- Drive end of a linear axis; 400 a year, dusty hall.
- Datum: shaft axis at mid-width; x rearward, y to the far side, z up.
- Body's end, x -50, 100 mm square: M6 threads at y ±39, z 39 and y ±31.5, z -32.5; 4 mm dowels at y ±18, z -19.5.
- Pulley: 66 across, 37 wide, fitted from behind. Belt: 30 wide, strands at z ±30.6, pulling 1,000 N.
- Bearings: 47 x 14, inner faces at y ±26. Their covers: 68 x 4, flush, M3 on a 57 circle, with 47 mm spigots that reach in to y ±40.15.
- Buffer, front: M4 at y ±7, z 7; pads 25 x 32 at y ±27. Emergency stop: 19.5 kN rearward.
- Reduction plate, near side: M6 at x ±35, z 26 and -42. Motor's top: z -66.
- Rear cover: M3 at y ±26, z ±20.
- Strip clamp, z 50: M3 at x -45, y ±24.
- Far side: M3 at x 42, z ±8; earth M4 at x -15, z -41.

Shaft, buffer, gearing and motor all depend on this piece, so it is one solid block, 100 mm each way. At 400 a year a casting die wouldn't pay; it is milled from 6061 and anodised.

The pulley's room is cut from behind, 42 mm wide, 76 high and 85 deep. Its 9.5 mm corners allow a cutter stout enough for that depth. This leaves cheeks of 29 mm and a front wall of 15 mm, with two slots of 36 x 11 mm for the belt.

The emergency stop pulls the housing off the body. The buffer's pads stand mostly in front of the cheeks, where the four M6 screws also run. Each upper screw takes 19.5 x 39.5 / 71.5 / 2 = 5.4 kN. The heads are sunk 50 mm, so 65 mm screws reach 15 mm into the body.

Both bearing seats are one 47 mm bore, made in a single pass, so they are in line. It has no shoulders; covers in 4 mm recesses keep the bearings in.

The model, in CadQuery:

```python
"""Drive housing. Its origin is the middle of the drive pulley."""

import math
import cadquery as cq

STROKE = 2150
LENGTH, WIDTH, HEIGHT = STROKE + 545, 100, 100
SIDE = WIDTH / 2
HOUSING_LENGTH = 100
BODY_END = LENGTH - HOUSING_LENGTH
SHAFT_X, SHAFT_H = LENGTH - HOUSING_LENGTH / 2, 50
PITCH = {3: 0.5, 4: 0.7, 5: 0.8, 6: 1}
CLEAR = {3: 3.4, 4: 4.5, 5: 5.5, 6: 6.6}
COUNTERBORE = {3: 6, 4: 8, 5: 9.5, 6: 11}
SLIP = 0.02
REAMED, LEAD_IN = 0.2, 0.5  # what a reamer takes, and the chamfer of a seat
DOWEL_D = 4
DOWEL_HOLE = 7
TUNNEL_WIDTH = 42
UPPER_PORT = (39, 89)
LOWER_PORT = (31.5, 17.5)
PORTS = [(s * y, h) for y, h in (UPPER_PORT, LOWER_PORT) for s in (-1, 1)]
END_DOWELS = [(y, 30.5) for y in (-18, 18)]
CLAMP_WIDTH = 10
CLAMP_X = BODY_END + CLAMP_WIDTH / 2
CLAMP_SCREW_YS = (-24, 24)
BUFFER_H = 57
BUFFER_YS = (-7, 7)
EDGE = 2
REAR_SCREWS = [(y, h) for y in (-26, 26) for h in (-20, 20)]
PULLEY_ROOM_HEIGHT, PULLEY_ROOM_DEPTH, PULLEY_ROOM_R = 76, 85, 9.5
BELT_SLOT_WIDTH, BELT_SLOT_HEIGHT, BELT_SLOT_R, BELT_SLOT_OFFSET = 36, 11, 3.5, 29.5
HOUSING_SCREW_SUNK = HOUSING_LENGTH / 2
BEARING_COVER_D = 68
BEARING_COVER_THICK = 4
BEARING_COVER_CIRCLE = 57
COVER_RECESS_D = BEARING_COVER_D + 0.4
DRIVE_BEARING = dict(bore=20, outside=47, width=14, split=28.6, seal=40.6, corner=1)
PLATE_SCREWS = [(x, h) for x in (-35, 35) for h in (-42, 26)]
LEAD_CLAMP_SCREW_HS = (-8, 8)
LEAD_CLAMP_X = LENGTH - 8
EARTH_X = SHAFT_X - 15
EARTH_H = 9

half, top = HOUSING_LENGTH / 2, HEIGHT - SHAFT_H

# The outer faces, each looking out of the housing, with the order of their coordinates.
NEAR = cq.Workplane("XZ", origin=(0, -SIDE, 0))  # x, h
FAR = cq.Workplane("ZX", origin=(0, SIDE, 0))  # h, x
AHEAD = cq.Workplane("YZ", origin=(half, 0, 0))  # y, h
BACK = cq.Workplane("ZY", origin=(-half, 0, 0))  # h, y
TOP = cq.Workplane("XY", origin=(0, 0, top))  # x, y


def bore(body, face, places, d, depth):
    return body.copyWorkplane(face).pushPoints(places).hole(d, depth)


def drill(body, face, places, d, depth):
    """Blind holes that end in the drill's point."""
    tool = (
        cq.Workplane("XZ")
        .polyline([(0, 0), (d / 2, 0), (d / 2, -depth), (0, -depth - 0.3 * d)])
        .close()
        .revolve(360, (0, 0), (0, 1))
        .val()
    )
    return body.copyWorkplane(face).pushPoints(places).cutEach(lambda loc: tool.moved(loc), True)


def tap(body, face, places, m, depth):
    """Blind threads, drilled three pitches deeper."""
    body = drill(body, face, places, m - PITCH[m], depth + 3 * PITCH[m])
    return bore(body, face, places, m, depth)


def ream(body, face, places, d, depth):
    """Blind holes for dowels, drilled a little smaller and deeper."""
    body = drill(body, face, places, round(d) - REAMED, depth + 1)
    return bore(body, face, places, d, depth)


def on_circle(d):
    """Four places at 45 degrees on a circle."""
    return [(a * d / math.sqrt(8), b * d / math.sqrt(8)) for a in (-1, 1) for b in (-1, 1)]


pulley_room = (
    cq.Workplane("YZ", origin=(half, 0, 0))
    .rect(TUNNEL_WIDTH, PULLEY_ROOM_HEIGHT)
    .extrude(-PULLEY_ROOM_DEPTH)
    .edges("|X")
    .fillet(PULLEY_ROOM_R)
)
belt_slots = (
    cq.Workplane("YZ")
    .pushPoints([(0, -BELT_SLOT_OFFSET), (0, BELT_SLOT_OFFSET)])
    .rect(BELT_SLOT_WIDTH, BELT_SLOT_HEIGHT)
    .extrude(-half)
    .edges("|X")
    .fillet(BELT_SLOT_R)
)

# One bore through both cheeks seats the two 6204 bearings, H7.
seat_r, recess_r = DRIVE_BEARING["outside"] / 2, COVER_RECESS_D / 2
recess_floor = SIDE - BEARING_COVER_THICK
bearing_seats = (
    cq.Workplane("XY")
    .polyline([
        (0, 0),
        (seat_r, 0),
        (seat_r, recess_floor - LEAD_IN),
        (seat_r + LEAD_IN, recess_floor),
        (recess_r, recess_floor),
        (recess_r, SIDE),
        (0, SIDE),
    ])
    .close()
    .revolve(360, (0, 0), (0, 1))
    .mirror("XZ", union=True)
)

housing = (
    cq.Workplane("XY")
    .box(HOUSING_LENGTH, WIDTH, HEIGHT)
    .translate((0, 0, top - HEIGHT / 2))
    .edges("|X")
    .chamfer(EDGE)
    .faces(">X")
    .edges()
    .chamfer(EDGE / 2)
    .cut(pulley_room)
    .cut(belt_slots)
    .cut(bearing_seats)
)
for face in (NEAR, FAR):
    housing = tap(housing, face.workplane(offset=-BEARING_COVER_THICK), on_circle(BEARING_COVER_CIRCLE), 3, 8)
housing = (
    housing.copyWorkplane(AHEAD)
    .pushPoints([(y, h - SHAFT_H) for y, h in PORTS])
    .cboreHole(CLEAR[6], COUNTERBORE[6], HOUSING_SCREW_SUNK)
)
housing = ream(housing, BACK, [(h - SHAFT_H, y) for y, h in END_DOWELS], DOWEL_D + SLIP, DOWEL_HOLE)
housing = tap(housing, NEAR, PLATE_SCREWS, 6, 12)
housing = tap(housing, AHEAD, REAR_SCREWS, 3, 9)
housing = tap(housing, BACK, [(BUFFER_H - SHAFT_H, y) for y in BUFFER_YS], 4, 9)
housing = tap(housing, TOP, [(CLAMP_X - SHAFT_X, y) for y in CLAMP_SCREW_YS], 3, 9)
housing = tap(housing, FAR, [(h, LEAD_CLAMP_X - SHAFT_X) for h in LEAD_CLAMP_SCREW_HS], 3, 9)
housing = tap(housing, FAR, [(EARTH_H - SHAFT_H, EARTH_X - SHAFT_X)], 4, 8)

result = housing
```
